Design the roof of a toy delivery cart, 40,000 a year. It rests on two end walls arched to a 37 mm radius and on two side walls, 56 mm long, whose outer faces stand 17.5 mm either side of the centre line. Each side wall sends up two tabs, 3.2 mm wide and 0.5 mm thick, centred 17.25 mm from the centre line and 19.5 mm fore and aft of the cart's middle; these are bent over once the roof is on. It should cover the walls' raw edges all round. It sees no load but a child's grip, and it is used indoors.

A single curve needs no drawing, so the roof is a flat blank of 0.3 mm DC01 steel, pierced, cut out and then curved to an inside radius of 37 mm to sit on the end walls.

It overhangs the side walls by 1 mm on each side and by 0.4 mm at each end, which hides the edges below. That makes it 56.8 mm long. The four corners are rounded to 0.8 mm, so that none of them pricks. But a child's hand meets the whole edge, and 0.3 mm sheet as cut can slice a finger: the blank must be deburred and its edges rounded over all round before it is curved.

Four slots, 4.2 × 1 mm, take the tabs. They are 1 mm longer and 0.5 mm wider than the tabs, so that the curved sheet drops over all four at once even if the arch has sprung a little. About 1 mm of metal is left between slot and edge, enough for a tab that only holds the roof down.

The model, in CadQuery:

```python
"""Roof. Its origin lies on the axis of the arch."""

import math
import cadquery as cq

TIN = 0.3  # roof and end walls
SIDE_T = 0.5  # side walls and their tabs
CART_L = 56
CART_W = 35
ROOF_RISE = 4.4
ROOF_OVER = 1.0
ROOF_END = 0.4
ROOF_CORNER = 0.8
TAB_W = 3.2
ROOF_TABS, ROOF_SLOT_W = 19.5, 1
ROOF_R = ((CART_W / 2) ** 2 + ROOF_RISE ** 2) / (2 * ROOF_RISE)
ROOF_ANGLE = math.degrees(math.asin((CART_W / 2 + ROOF_OVER) / ROOF_R))
ROOF_SLOT_ANGLE = math.degrees(math.asin((CART_W - SIDE_T) / 2 / (ROOF_R + TIN / 2)))

roof = (
    cq.Workplane("XZ")
    .center(0, 0)
    .moveTo(0, ROOF_R + TIN / 2)
    .rect(CART_L + 2 * ROOF_END, TIN)
    .revolve(2 * ROOF_ANGLE, (0, 0, 0), (1, 0, 0))
    .rotate((0, 0, 0), (1, 0, 0), -ROOF_ANGLE)
    .edges("%LINE and (not |X)")
    .fillet(ROOF_CORNER)
)

slots = (
    cq.Workplane("XY", origin=(0, 0, ROOF_R))
    .rarray(2 * ROOF_TABS, 1, 2, 1)
    .slot2D(TAB_W + ROOF_SLOT_W, ROOF_SLOT_W)
    .extrude(1, both=True)
)
for side in (-1, 1):
    roof = roof.cut(slots.rotate((0, 0, 0), (1, 0, 0), side * ROOF_SLOT_ANGLE))

result = roof
```
